- Fills the intake end of a home generator, in front of a sheet partition. It forms the cooling-air plenum, the battery's shelf and the box for controls and 240 V wiring.
- Datum: x rearward from the crankshaft's axis, y outward from the partition, z from the base's underside.
- Blower inlet in the partition: Ø220 at x = 0, z = 250. Fingers must not reach it.
- Deck at z = 65. Separate plates close the plenum's sides at x = -298 and 285.
- Battery: 238 × 129 × 223 mm, 13 kg, at the front.
- Keep free: the combustion-air window, x = 66 to 154, z = 541 to 604, the gas regulator, Ø144 at y = 96, z = 419, from x = 152, and two holes in the partition, both Ø32: the gas hose's at x = 194, z = 568, and the battery cables' at x = -220, z = 511.
- Conduits enter the rear wall (x = 319) at z = 575, y = 68 and 133.
- The alternator's cables pass the partition in two holes: Ø44 at x = -5, z = 555, and Ø32 at x = -90, z = 600.
- Screwed covers close the wiring box, level at z = 764 behind x = 32 and sloping down at 26° in front of it.
- Depth available: 210 mm, but only 194 mm at the enclosure's folded edges, near x = -234 and 240.
- Rain outside, -20 to 40 °C. 20,000 a year.

Plenum, shelf and wiring box share walls, and folded from sheet they would have many joints to seal. At 20,000 a year one large mould is worth its price. Polypropylene insulates, and the V0 grade resists flame around the 240 V terminals.

Walls are 3 mm with 1° of draft. That is too little for the mould's halves to shut along them, so three tapered slides close the open top and sides.

Air enters through sixteen slots, 15 mm high. Their face stands 158 mm in front of the partition, which keeps the blower out of a finger's reach.

The plenum's roof is the battery's shelf. Gussets stand under it, and more than 250 mm is free above it and across it. Its strength under 13 kg is to be tested.

Above, the wiring box spans the width but is cut away round the gas regulator, its hose and the combustion-air window. Both holes for the alternator's cables open into it. A throat runs from it to 0.5 mm short of the rear wall and encloses both conduits, so no mains cable lies open in the intake room.

The model, in CadQuery:

```python
"""Bulkhead. x and z are the brief's, but y runs the other way: the partition's face is at y = -372, and the bulkhead stands from there toward -y."""

import math
import cadquery as cq

REAR_X = 321
WALL_T = 2
ENTRY_Y, ENTRY_Z, ENTRY_H = -535, 575, 72  # the wiring box's throat, which reaches the rear wall round both conduits
FRAME_REAR_X = REAR_X - WALL_T
PARTITION_Y = -372
PILOT, CLEAR, SMALL_CLEAR = 5, 7, 4.5  # holes for the 6.3 sheet screws, and for the 4.2 ones
BOSS_L = 15
BULK_T, BULK_DRAFT, SPRUE_HOLE, SPRUE_HOLE_D = 3, 1, (76, 439), 6
CHANNEL_Y, PLENUM_Y, POCKET_Y, SUMP_Y = -552, -530, -405, -430
PLENUM_X, PLENUM_Z = (-298, 285), (68.5, 313.5)
BOX_FRONT_X, BOX_REAR_X, BOX_TOP, BOX_FLOOR_Z = -260, 268, 764, 696
ENTRY_X = FRAME_REAR_X - 0.5
PANEL_SLOPE = 26
PANEL_KNEE_X = 32
CHANNEL = [(BOX_FRONT_X, 574, 8), (-44, 574, 60), (-44, 87, 12), (150, 87, 12), (150, 314, 20), (51, 541, 20), (51, BOX_FLOOR_Z, 20),
           (220, BOX_FLOOR_Z, 20), (220, 520, 20), (BOX_REAR_X, 520, 12), (BOX_REAR_X, 800, 8), (BOX_FRONT_X, 800, 8)]
SLOT_H, SLOT_PITCH, SLOT_COUNT, SLOT_Z, SLOT_BANKS = 15, 25, 8, 100, ((-270, -137), (161, 257))
BULK_TABS = [(-228, 558, (-244, -213, 547, 577)), (-183, 558, (-198, -168, 547, 577)), (-154, 446, (-163, -136, 431, 461)), (-236, 328, (-250, -220, 310, 338)),
             (66, 627, (48, 76, 612, 642)), (205, 603, (196, 223, 589, 617)), (115, 431, (90, 126, 417, 446)),
             (97, 676, (82, 112, 666, 699)), (139, 676, (124, 154, 666, 699)), (176, 676, (161, 191, 666, 699))]
BULK_VENTS = [(-217, -142, z) for z in (586, 610)] + [(230, 259, 536 + 25 * k) for k in range(4)]
SIDE_SCREW_IN, SIDE_SCREW_PITCH = 17, 146
PLENUM_MID_Z = sum(PLENUM_Z) / 2
PANEL_SCREWS, COVER_SCREWS, BOND_SCREW = [(-173, 650), (18, 741)], [(163, 751), (245, 751)], (137, 712)
WIRE_NOTCH = (52, PARTITION_Y - 11, 655)  # where the control wires leave the wiring box
STRIP_AT, STRIP_Y, STRIP_PITCH, STRIP_WAYS = (39, 611.5), CHANNEL_Y + 10, 11, 6
STRIP_SCREWS = [(STRIP_AT[0], STRIP_AT[1] + s * STRIP_PITCH * (STRIP_WAYS + 1) / 2) for s in (-1, 1)]
UTILITY_STRIP = (165, 47)  # the charger's supply
UTILITY_WAYS = 2
RELAY = (-130.5, 25)
RELAY_SCREWS = [(-19.5, 0), (19.5, 0)]
LOAD_BLOCK = (143, 126)
BREAKER_Y = -18
LOAD_SCREWS = [(-52, BREAKER_Y), (52, BREAKER_Y)]
GAS_SHELF_SCREWS = [(187, 298), (227, 298)]
SIDE_SCREWS = [(x, PLENUM_MID_Z + s * SIDE_SCREW_PITCH / 2) for x in (PLENUM_X[0] + SIDE_SCREW_IN, PLENUM_X[1] - SIDE_SCREW_IN) for s in (-1, 1)]


def across(y):
    """The workplane square to y, drawn in (x, z). It extrudes toward -y."""
    return cq.Workplane("XZ", origin=(0, y, 0))


def outline(y, corners):
    """Lines through the (x, z, radius) corners, with an arc of each radius in its corner."""
    points = [cq.Vector(x, z) for x, z, _ in corners]
    path = across(y)
    for k, here in enumerate(points):
        radius = corners[k][2]
        back = (points[k - 1] - here).normalized()
        on = (points[(k + 1) % len(points)] - here).normalized()
        half = back.getAngle(on) / 2
        reach = radius / math.tan(half)
        first = here + back * reach
        path = path.lineTo(first.x, first.y) if k else path.moveTo(first.x, first.y)
        if radius:
            middle = here + (back + on).normalized() * (radius / math.sin(half) - radius)
            last = here + on * reach
            path = path.threePointArc((middle.x, middle.y), (last.x, last.y))
    return path.close()


def box(x0, x1, z0, z1, radius=0):
    return [(x0, z0, radius), (x1, z0, radius), (x1, z1, radius), (x0, z1, radius)]


def centred(length, width, radius=0, at=(0, 0)):
    return box(at[0] - length / 2, at[0] + length / 2, at[1] - width / 2, at[1] + width / 2, radius)


def inset(corners, distance):
    out = []
    for k, (x, z, radius) in enumerate(corners):
        before, after = corners[k - 1], corners[(k + 1) % len(corners)]
        a = cq.Vector(x - before[0], z - before[1]).normalized()
        b = cq.Vector(after[0] - x, after[1] - z).normalized()
        shift = distance / (1 + a.dot(b))
        convex = a.cross(b).z > 0
        out.append((x - (a.y + b.y) * shift, z + (a.x + b.x) * shift,
                    radius and max(radius - (distance if convex else -distance), 0.5)))
    return out


def lofted(*sections):
    return cq.Workplane(obj=cq.Solid.makeLoft([section.val() for section in sections], True))


def drafted(start, end, corners, draft):
    """A prism whose outline is given at start and leans in by the draft (out, if negative) toward end."""
    lean = abs(end - start) * math.tan(math.radians(draft))
    return lofted(outline(start, corners), outline(end, inset(corners, lean)))


def cones(start, end, diameter, places, draft=1.5):
    """Round bosses or cored holes, of that diameter at start."""
    length = end - start
    end_radius = diameter / 2 - length * math.tan(math.radians(draft))
    return cq.Workplane().newObject([
        cq.Solid.makeCone(diameter / 2, end_radius, length, cq.Vector(x, start, z), cq.Vector(0, 1, 0)) for x, z in places])


def discs(start, end, diameter, places):
    """Straight round holes."""
    return across(end).pushPoints(places).circle(diameter / 2).extrude(end - start)


def inside_corners(body):
    """The edges at which two faces meet in a hollow."""
    sides = {}
    for face in body.faces().vals():
        for edge in face.Edges():
            sides.setdefault(edge.hashCode(), (edge, []))[1].append(face)
    solid, found = body.val(), []
    for edge, faces in sides.values():
        middle = edge.positionAt(0.5)
        a, b = faces[0].normalAt(middle), faces[-1].normalAt(middle)
        if a.cross(b).Length > 0.5 and solid.isInside(middle + (a - b) * 0.01):
            found.append(edge)
    return found


def panel_z(x):
    """The height of the control panel's sloping top."""
    return BOX_TOP + (x - PANEL_KNEE_X) * math.tan(math.radians(PANEL_SLOPE))


def bulkhead_form(wall):
    """The bulkhead's outside, or its hollow: channel with wiring box, plenum, the two low steps on the partition, and the cables' throat."""
    zones = [(CHANNEL, CHANNEL_Y, 6), (box(PLENUM_X[0] - 20, PLENUM_X[1] + 20, *PLENUM_Z, 8), PLENUM_Y, 4),
             (box(-141, 0, 280, 600, 8), POCKET_Y, 6), (box(221, BOX_REAR_X - 4, 427, 560, 20), SUMP_Y, 6),
             (box(240, REAR_X + 20, ENTRY_Z - ENTRY_H / 2, ENTRY_Z + ENTRY_H / 2, 8), ENTRY_Y, 6)]
    solids = cq.Workplane()
    for corners, face_y, edge in zones:
        start = inset(corners, wall * (1 - math.tan(math.radians(BULK_DRAFT))))
        zone = drafted(face_y + wall, PARTITION_Y + wall, start, -BULK_DRAFT)
        solids.add(zone.faces("<Y").edges().fillet(edge - wall))
    return solids.combine()


def vent_hood(x0, x1, z):
    """Open upward."""
    hood = drafted(CHANNEL_Y, CHANNEL_Y - 5, box(x0, x1, z, z + 25, 6), 5).faces("<Y").edges().fillet(3)
    hood = hood.union(outline(CHANNEL_Y + 1, box(x0 - 2, x1 + 2, z - 2, z + 27)).extrude(1))
    hood = hood.newObject(inside_corners(hood)).fillet(1)
    return hood.cut(outline(CHANNEL_Y + 1, box(x0 - 2, x1 + 2, z + 15, z + 27)).extrude(6))


def vent_throat(x0, x1, z):
    throat = drafted(CHANNEL_Y + BULK_T + 1, CHANNEL_Y - 2.5, box(x0 + 2.5, x1 - 2.5, z + 2.5, z + 17, 2), 3)
    return throat.faces("<Y").edges().fillet(0.8)


def open_top():
    """What lies over the wiring box's rim, which ends under the control panel and the wiring cover."""
    gap = 4
    return [(-280, panel_z(-280) - gap, 0), (PANEL_KNEE_X, BOX_TOP - gap, 0), (300, BOX_TOP - gap, 0), (300, 820, 0), (-280, 820, 0)]


def bulkhead_moulding():
    inside_y = CHANNEL_Y + BULK_T
    outside, hollow = (form.newObject(inside_corners(form)).fillet(2 + wall)
                       for wall, form in ((wall, bulkhead_form(wall)) for wall in (0, BULK_T)))
    part = outside.cut(hollow)
    for x in (-270, -236, -202, -168, -100):  # gussets under the battery's shelf
        part = part.union(lofted(*(outline(y, box(x - half, x + half, PLENUM_Z[1] - depth, PLENUM_Z[1] + root))
                                   for y, half, depth, root in ((PLENUM_Y + 2, 1.7, 28, -2), (POCKET_Y - 6, 0.6, 12, 0)))))
    part = part.union(cones(inside_y - 1, CHANNEL_Y + BOSS_L, 13.5, [*PANEL_SCREWS, *COVER_SCREWS]))
    part = part.union(drafted(inside_y - 0.5, STRIP_Y + BULK_T, centred(21, 105, 2, STRIP_AT), BULK_DRAFT))  # the step that the terminal strip sits in
    part = part.union(cones(STRIP_Y + BULK_T, STRIP_Y + 13, 9, STRIP_SCREWS))
    part = part.union(cones(PLENUM_Y + BULK_T - 1, PLENUM_Y + BOSS_L, 13.5, GAS_SHELF_SCREWS))
    part = part.newObject(inside_corners(part)).fillet(0.8)

    # the terminal strip's recess
    part = part.cut(drafted(CHANNEL_Y - 1, STRIP_Y, centred(34, 99, 3, STRIP_AT), 3))
    part = part.cut(drafted(CHANNEL_Y, STRIP_Y + BULK_T, box(16, 31, 566, 657, 1), 3))

    # the tabs, and the lip of the battery's shelf
    tabs = drafted(CHANNEL_Y + 1, PLENUM_Y + 6, box(-265, -40, PLENUM_Z[1] - 3, PLENUM_Z[1] - 0.5), -BULK_DRAFT)
    for x, z, tab in BULK_TABS:
        tabs = tabs.union(outline(PARTITION_Y, box(*tab, 3)).extrude(BULK_T))
    part = part.union(tabs.cut(bulkhead_form(BULK_T - 1)))
    tab_roots = [e for e in inside_corners(part)
                 if all(abs(e.positionAt(t).y - (PARTITION_Y - BULK_T)) < 1e-4 for t in (0, 0.4, 1))]
    part = part.newObject(tab_roots).fillet(1.5)

    for vent in BULK_VENTS:
        part = part.union(vent_hood(*vent))
    for vent in BULK_VENTS:
        part = part.cut(vent_throat(*vent))
    for corners in (open_top(), box(PLENUM_X[0] - 40, PLENUM_X[0], 40, 340), box(PLENUM_X[1], PLENUM_X[1] + 40, 40, 340),
                    box(ENTRY_X, ENTRY_X + 40, ENTRY_Z - ENTRY_H, ENTRY_Z + ENTRY_H)):
        part = part.cut(outline(PARTITION_Y + 1, corners).extrude(PARTITION_Y + 1 - (CHANNEL_Y - 10)))

    slot_plane_y, slot_depth = PLENUM_Y + BULK_T + 0.5, BULK_T + 1.5
    for x0, x1 in SLOT_BANKS:
        places = [((x0 + x1) / 2, SLOT_Z + SLOT_PITCH * k) for k in range(SLOT_COUNT)]
        part = part.cut(across(slot_plane_y).pushPoints(places).slot2D(x1 - x0, SLOT_H).extrude(slot_depth))
    part = part.cut(across(slot_plane_y).pushPoints([(-243, 81.5)]).slot2D(7 + 6, 6, 90).extrude(slot_depth))
    part = part.cut(discs(PLENUM_Y - 1, slot_plane_y, CLEAR, SIDE_SCREWS))
    part = part.cut(discs(CHANNEL_Y, inside_y, CLEAR, [BOND_SCREW]))
    for face_y, depth, pilot, places in ((PLENUM_Y, BOSS_L, PILOT, GAS_SHELF_SCREWS), (CHANNEL_Y, BOSS_L, PILOT, PANEL_SCREWS + COVER_SCREWS),
                                         (STRIP_Y, 13, 3.2, STRIP_SCREWS)):
        part = part.cut(cones(face_y, face_y + depth, pilot, places, -0.5))
    part = part.cut(discs(PARTITION_Y - BULK_T - 0.5, PARTITION_Y, CLEAR, [tab[:2] for tab in BULK_TABS]))
    return part.cut(drafted(PARTITION_Y, PARTITION_Y - 32, centred(16, 24, 0, WIRE_NOTCH[::2]), 3))


def floor_holes(floor_z, diameter, places):
    """Holes square to one of the wiring box's drafted floors."""
    lean = math.radians(BULK_DRAFT)
    floor = cq.Plane(origin=(0, CHANNEL_Y, floor_z + BULK_T), xDir=(1, 0, 0), normal=(0, math.sin(lean), math.cos(lean)))
    return cq.Workplane(floor).workplane(offset=-BULK_T - 1).pushPoints(places).circle(diameter / 2).extrude(BULK_T + 2)


SPRING_NUTS = [  # under the wiring box's floors, with the size of the hole
    (BOX_FLOOR_Z, CLEAR, [(LOAD_BLOCK[0] + x, LOAD_BLOCK[1] + y) for x, y in LOAD_SCREWS]),
    (CHANNEL[0][1], SMALL_CLEAR, [(RELAY[0] + x, RELAY[1] + y) for x, y in RELAY_SCREWS]),
    (BOX_FLOOR_Z, SMALL_CLEAR, [(UTILITY_STRIP[0], UTILITY_STRIP[1] + s * STRIP_PITCH * (UTILITY_WAYS + 1) / 2) for s in (-1, 1)]),
]

part = bulkhead_moulding()
part = part.cut(discs(CHANNEL_Y, CHANNEL_Y + BULK_T, SPRUE_HOLE_D, [SPRUE_HOLE]))
for floor_z, diameter, places in SPRING_NUTS:
    part = part.cut(floor_holes(floor_z, diameter, places))

result = part
```
